A toy dog's left rear leg is a two-part shell. The half next to the body is fixed to the hip's hub and shares the hold on the paw.

Requirements (hip axis and seam plane as datum; x down the leg, y toward the toes, z inward):
- The hub is 14 mm across and ends at z 0.5. Its end has a 2.6 mm hole and a slot 0.35 mm longer, at radius 4.6 and 75° either side of x, and a central hole for a 2.6 x 8 mm screw.
- The body's face round the hub is at z 6.5 and must not rub.
- Posts of the outer half, 4.2 mm across, end at the seam at (46, -11) and (23, -8). They take 2 x 6 mm screws.
- The paw's neck, y -19 to -5, reaches z 4; its lugs, x 51.8 to 53.4, reach z 5.8. Paw top at x 55.2.
- It transmits 0.4 N m.
- 200,000 a year; any lot must fit.

Two joints shape this half: the hub at the top and the paw at the bottom.

At the hub, a 2.6 mm cap carries two dogs that wedge in the hole and the slot. Their spacing may vary by lot, since the slot gives way along the line between them. Over 8.9 mm, 0.4 N m is 45 N per dog. The rim round the hub is 14.1 mm wide and doesn't locate.

At the ankle, a floor about 1.4 mm thick has a notch to z 4.15. It passes the neck but not the lugs, which overlap it by 1.65 mm.

I mould it in ABS with walls of 1.6 mm, parted at the seam. A flat at z 5.6 round the hip leaves 0.9 mm to the body's face, and thins the wall there to about 1.2 mm. The screw heads sink into two tubes on this side, and the tubes' rims reach 0.8 mm over the posts to line up the halves.

The part in CadQuery (millimetres):

```python
"""Left rear inner."""

import math
import cadquery as cq

TRACK = 69
DRAFT, HOLE_DRAFT = 1, 0.6
SKIN_DRAFT = 1.5
SHUT_OFF_DRAFT = 4               # where the mould's halves shut on each other along the pull
GAP = 0.1
LEAD_IN = 0.3
SMALL = dict(d=2, head=3.8, boss=4.2, floor=1.6)       # thread-forming pan heads
LARGE = dict(d=2.6, head=4.9, boss=5.2, floor=2)
SPIGOT = 0.8                     # a post stands this deep in the screw tube that faces it
REAR_LEG = dict(
    rows=((-16.5, -7, 5.5, -5.5, 6, 0), (-9, -18, 16, -6, 11.5, 0), (6, -16, 17.5, -6, 12.5, 0),
          (20, -13.5, 15.5, -6, 12.5, 0), (32, -19.5, 10.5, -6, 11, 0), (44, -29, 1, -7.5, 11, 0),
          (55.5, -26, -5, -7, 9.5, 0)),
    full=(2.5, 3.1), closed=(True, False), steps=25,
)
REAR_CUFF = dict(
    rows=((31.5, -14, -1, -3.5, 7.5, 0), (33, -21, 2, -10.5, 14.5, 0), (42, -27, 4, -12.5, 15, 0),
          (52.5, -30, 4.5, -12, 14, 0), (55.5, -28, 2.5, -10.5, 12.5, 0)),
    full=(2.7, 2.8), closed=(False, False), steps=13,
)
LEG_WALL, LEG_SEAM = 1.6, 33
PAW_Z = TRACK / 2 - LEG_SEAM
REAR_ANKLE = 55
REAR_SCREWS = ((46, -11), (23, -8))
PAW_NECK = (7, 5.5)
PAW_NECK_Y = -12
REAR_FLAT = (28, -5.6)           # on the rear legs' inner side: radius about the hip, and level
HUB_D = 14
HUB_TO = 32.5
HUB_HOLE, HUB_HOLES_R, HUB_CAP = 2.6, 4.6, 2.6
HUB_DOGS = (75, -75)
HIP = (0, 0)


def tan(degrees):
    return math.tan(math.radians(degrees))


def box(x, y, z):
    """A block between pairs of coordinates."""
    low, high = zip(*map(sorted, (x, y, z)))
    return cq.Workplane().box(*(b - a for a, b in zip(low, high)), centered=False).translate(low)


def both(half, middle=0):
    return middle - half, middle + half


def drafted(x, y, z, draft=DRAFT):
    """A block that has its sizes at the first z, and grows by the draft toward the second."""
    length, width, rise = x[1] - x[0], y[1] - y[0], z[1] - z[0]
    grow = abs(rise) * tan(draft)
    return (
        cq.Workplane("XY", origin=(sum(x) / 2, sum(y) / 2, z[0]))
        .rect(length, width)
        .workplane(offset=rise)
        .rect(length + 2 * grow, width + 2 * grow)
        .loft(ruled=True)
    )


def pin(at, d, z0, z1, draft=DRAFT, lead=0):
    """Round, d across at z0 and growing by the draft toward z1; lead breaks the edge at z0."""
    step, end = math.copysign(lead, z1 - z0), d / 2 + abs(z1 - z0) * tan(draft)
    start = [(d / 2 - lead, z0), (d / 2, z0 + step)] if lead else [(d / 2, z0)]
    return (
        cq.Workplane("XZ")
        .polyline([(0, z0), *start, (end, z1), (0, z1)])
        .close()
        .revolve(360, (0, 0, 0), (0, 1, 0))
        .rotate((0, 0, 0), (0, 0, 1), -100)
        .translate((*at, 0))
    )


def tube(at, screw, length, spigot=SPIGOT):
    """The sunk seat of a screw's head, which takes the end of the post."""
    return pin(at, screw["head"] + 2.4, spigot, -length)


def tube_hole(at, screw, length, spigot=SPIGOT, play=0.2):
    return (
        pin(at, screw["head"] + 0.4, -screw["floor"], -length),
        pin(at, screw["d"] + play, GAP, -screw["floor"] - GAP, 0),
        pin(at, screw["boss"] + GAP, 0, spigot + GAP, 3),
    )


def blend(rows, t):
    """The row at t, 0 to 1, on the cubic B-spline of these control rows."""
    spans = len(rows) - 3
    knots = [min(max(k - 3, 0), spans) for k in range(len(rows) + 4)]
    i = min(int(t * spans), spans - 1)
    near = list(rows[i:i + 4])
    for level in (1, 2, 3):
        for j in range(3, level - 1, -1):
            share = (t * spans - knots[i + j]) / (knots[i + j + 4 - level] - knots[i + j])
            near[j] = [a + (b - a) * share for a, b in zip(near[j - 1], near[j])]
    return near[3]


def inset_rows(skin, wall):
    """The skin's control rows, moved in by the wall, with a small flat at each closed end."""
    def tip(row):
        return (row[0], *both(1, (row[1] + row[2]) / 2), *both(0.6, row[5]), row[5])

    outer, closed = skin["rows"], skin["closed"]
    rows = [tip(outer[0])] * closed[0] + list(outer) + [tip(outer[-1])] * closed[1]
    moved, last = [], len(outer) - 1
    for k, row in enumerate(outer):
        at = k + closed[0]
        a, b = rows[max(at - 1, 0)], rows[min(at + 1, len(rows) - 1)]
        slopes = [math.atan2((b[i] - a[i]) * (-1) ** i, b[0] - a[0]) for i in range(1, 5)]
        shift = {0: closed[0], last: -closed[1]}.get(k, sum(map(math.sin, slopes)) / 4)
        sizes = [row[i] - (-1) ** i * wall * (1 - shift * math.sin(s)) / math.cos(s) for i, s in enumerate(slopes, 1)]
        moved.append((row[0] + wall * shift, *sizes, row[5]))
    return [tip(moved[0])] * closed[0] + moved + [tip(moved[-1])] * closed[1]


def even_rows(control, count):
    """Rows at even steps along the skin, so that the loft through them doesn't bulge."""
    fine = [blend(control, k / 400) for k in range(401)]
    run = [0]
    for a, b in zip(fine, fine[1:]):
        run.append(run[-1] + math.hypot(b[0] - a[0], max(abs(q - p) for p, q in zip(a[1:5], b[1:5]))))
    steps = [run[-1] * k / (count - 1) for k in range(count)]
    return [next((row for row, way in zip(fine, run) if way >= step), fine[-1]) for step in steps]


def section(row, full, past):
    """A superellipse arc across x, below the seam, leaning in by the draft, and closed by straight lines that far past the seam."""
    x, y0, y1, z0, _, mid = row
    y, half, high, power = (y0 + y1) / 2, (y1 - y0) / 2, z0 - mid, full[1]
    lean = min(abs(high) * tan(SKIN_DRAFT), half / 4)
    points = []
    for k in range(15):
        c, s = math.cos(k * math.pi / 14), abs(math.sin(k * math.pi / 14))
        r = (abs(c) ** power + s ** power) ** (-1 / power)
        points.append((y + (half - lean * r * s) * r * c, mid + high * r * s))
    ends = [(-lean * math.pi / 14, s * high * math.pi / 14) for s in (1, -1)]
    return (
        cq.Workplane("YZ", origin=(x, 0, 0))
        .spline(points, tangents=ends, parameters=list(range(15)), scale=False)
        .lineTo(y0, mid + past)
        .lineTo(y1, mid + past)
        .close()
        .val()
    )


def body(skin, wall=0):
    """The half below the seam of the solid inside the skin, or that far inside it.
    With a wall it runs past the seam and past open ends, so that a shell is the one less the other."""
    rows = even_rows(inset_rows(skin, wall), skin["steps"])
    if not wall:
        half = cq.Solid.makeLoft([section((*row[:5], 0.2), skin["full"], 1) for row in rows])
        return cq.Workplane(obj=half).cut(box(both(200), both(200), (0, 5)))
    rows = [row for row in rows if row[3] < 0]    # the half ends where the wall leaves it no height
    for closed, end, near in zip(skin["closed"], (0, -1), (1, -2)):
        if not closed:
            beyond = [a + (a - b) * 0.8 for a, b in zip(rows[end], rows[near])]
            beyond[1:] = rows[end][1:]
            rows = rows + [beyond] if end else [beyond] + rows
    return cq.Workplane(obj=cq.Solid.makeLoft([section(row, skin["full"], 2) for row in rows]))


def polar(radius, degrees, centre=(0, 0)):
    return centre[0] + radius * math.cos(math.radians(degrees)), centre[1] + radius * math.sin(math.radians(degrees))


hub_end = HUB_TO - LEG_SEAM

# the floor closes the ankle, and meets the cuff in a round corner
floor = drafted((REAR_ANKLE - LEG_WALL + 0.2, REAR_ANKLE + 10), both(40), (3, -16), HOLE_DRAFT)
leg = body(REAR_LEG, LEG_WALL).cut(floor)
cuff = body(REAR_CUFF, LEG_WALL).cut(floor)
cuff = cuff.faces(">X").edges(cq.selectors.LengthNthSelector(-1)).fillet(LEG_WALL / 2)

shell = body(REAR_LEG).union(body(REAR_CUFF)).cut(leg).cut(cuff)

# bosses are cut off inside the wall that they stand on
inside = (
    body(REAR_LEG, LEG_WALL / 2)
    .union(body(REAR_CUFF, LEG_WALL / 2))
    .union(box((-12, REAR_ANKLE - 1), (-16, 16), (1, 4)))
)
hub = pin(HIP, HUB_D + 2 * LEG_WALL, hub_end + HUB_CAP, -8).intersect(inside)
hub_foot = cq.selectors.BoxSelector((-12, -12, -9), (12, 12, -1), boundingbox=True)
shell = shell.union(hub).edges(hub_foot).fillet(LEG_WALL / 2)

for at in REAR_SCREWS:
    shell = shell.union(tube(at, SMALL, 14).intersect(inside))
for at in REAR_SCREWS:
    for tool in tube_hole(at, SMALL, 15):
        shell = shell.cut(tool)

# the hub's socket: two dogs wedge in its hole and its slot and locate it; its rim and the screw have room
shell = shell.cut(pin(HIP, HUB_D + GAP, hub_end, -8).faces(">Z").edges().fillet(LEG_WALL / 2))
for a in HUB_DOGS:
    shell = shell.union(pin(polar(HUB_HOLES_R, a), HUB_HOLE - 0.04, hub_end - 4, hub_end + GAP, HOLE_DRAFT, LEAD_IN))
shell = shell.cut(pin(HIP, LARGE["d"] + 0.4, -2, 3, 0))

# all beyond the ankle, whose face leans by the draft
past_ankle = drafted((REAR_ANKLE, REAR_ANKLE + 30), both(60), (0, -30)).union(
    box((REAR_ANKLE, REAR_ANKLE + 30), both(60), (0, 30))
)
ankle_notch = drafted(
    (REAR_ANKLE - 2.2, REAR_ANKLE + 2),
    both(PAW_NECK[0], PAW_NECK_Y),
    (PAW_Z - (PAW_NECK[1] + 1.5 * GAP), 1),
    SHUT_OFF_DRAFT,
)
flat = pin(HIP, 2 * REAR_FLAT[0], REAR_FLAT[1], -8, 30)
shell = shell.cut(past_ankle).cut(ankle_notch).cut(flat)

result = shell.mirror("XY")
```
